Output shaft of a right-angle gear motor. All heights are along the shaft, from the motor's axis.

1. Customer's hub: 8 mm bore, 7 mm over the flat, on a flat 13 mm long. The shaft ends at 37.5 mm.
2. Bushes: bore 8.02 mm, from -8.5 to -3.5 and from 15.8 to 20.8 mm.
3. A 0.2 mm shim of 8.2 mm bore lies on the lower bush and carries the shaft's weight.
4. Gear: 8.5 mm bore, 4.4 mm thick, underside at 9.1 mm, pressed on from above. A loose spacer of 8.2 mm bore rests on it.
5. Torque 0.8 N m at peak, with 40 N sideways at 31 mm.
6. Turns at 470 rpm both ways.
7. 60,000 a year.

Hub and bushes fix the diameter, so strength is not the issue: 0.8 N m gives only 8 MPa of shear in an 8 mm round. C45 is enough. The shaft is turned from bar, the flat is milled, and the journals are ground to 7.98 mm, 0.04 under the bushes.

One 9.6 mm collar does two jobs. Its lower end, at -3.3 mm, rests on the shim; its upper end, at 9.1 mm, stops the gear. No clips are needed.

Above the collar a knurled seat of 8.55 mm grips the gear's 8.5 mm bore. It is 4.2 mm long, so it ends 0.2 mm inside the gear and the spacer rests on the gear alone. The seat tapers at its top to start the press.

The foot ends at -8.3 mm, within the lower bush. Both ends have 0.5 mm chamfers, which help shaft and hub into their bores.

CAD program (build123d, mm):

```python
"""Output shaft."""

from build123d import *

SEAM = 16
COVER_T = 2
TOP = SEAM + COVER_T
INNER_BOSS_H = 2
OUT_BOSS_H = 4.5
LEAD_IN = 0.3
GEAR_FACE = 4.4
DECK, CEILING = -3.5, SEAM - INNER_BOSS_H  # thrust faces in body and cover
GEAR_PLAY = 0.5
GEAR_TOP = CEILING - GEAR_PLAY
UPPER_Z = GEAR_TOP - GEAR_FACE
SHAFT_D, SHAFT_FLAT, FLAT_L, SHAFT_OUT, TIP_CHAMFER = 7.98, 7, 13, 15, 0.5
SHAFT_TIP = TOP + OUT_BOSS_H + SHAFT_OUT
COLLAR_D = 9.6
KNURL_D = 8.55
SEAT_L = 4.2
BUSH_L = 5
SHIM_T = 0.2
SHAFT_FOOT = DECK - BUSH_L + 0.2
COLLAR_Z = DECK + SHIM_T


def outline(points, plane=Plane.XZ):
    """A closed outline; a third number rounds that corner."""
    with BuildSketch(plane) as sketch:
        with BuildLine():
            Polyline(*[p[:2] for p in points], close=True)
        make_face()
        for p in points:
            if len(p) > 2:
                fillet(sketch.vertices().sort_by_distance(p[:2])[0], p[2])
    return sketch.sketch


r, seat, collar, seat_end = SHAFT_D / 2, KNURL_D / 2, COLLAR_D / 2, UPPER_Z + SEAT_L
with BuildPart() as shaft:
    revolve(outline([(0, SHAFT_FOOT), (r - TIP_CHAMFER, SHAFT_FOOT), (r, SHAFT_FOOT + TIP_CHAMFER), (r, COLLAR_Z), (collar, COLLAR_Z), (collar, UPPER_Z),
                     (seat, UPPER_Z), (seat, seat_end - 2 * LEAD_IN), (r, seat_end), (r, SHAFT_TIP - TIP_CHAMFER), (r - TIP_CHAMFER, SHAFT_TIP), (0, SHAFT_TIP)]), Axis.Z)
    with Locations((0, r - SHAFT_FLAT, SHAFT_TIP)):
        Box(SHAFT_D, SHAFT_D, FLAT_L, align=(Align.CENTER, Align.MAX, Align.MAX), mode=Mode.SUBTRACT)

result = shaft.part
```
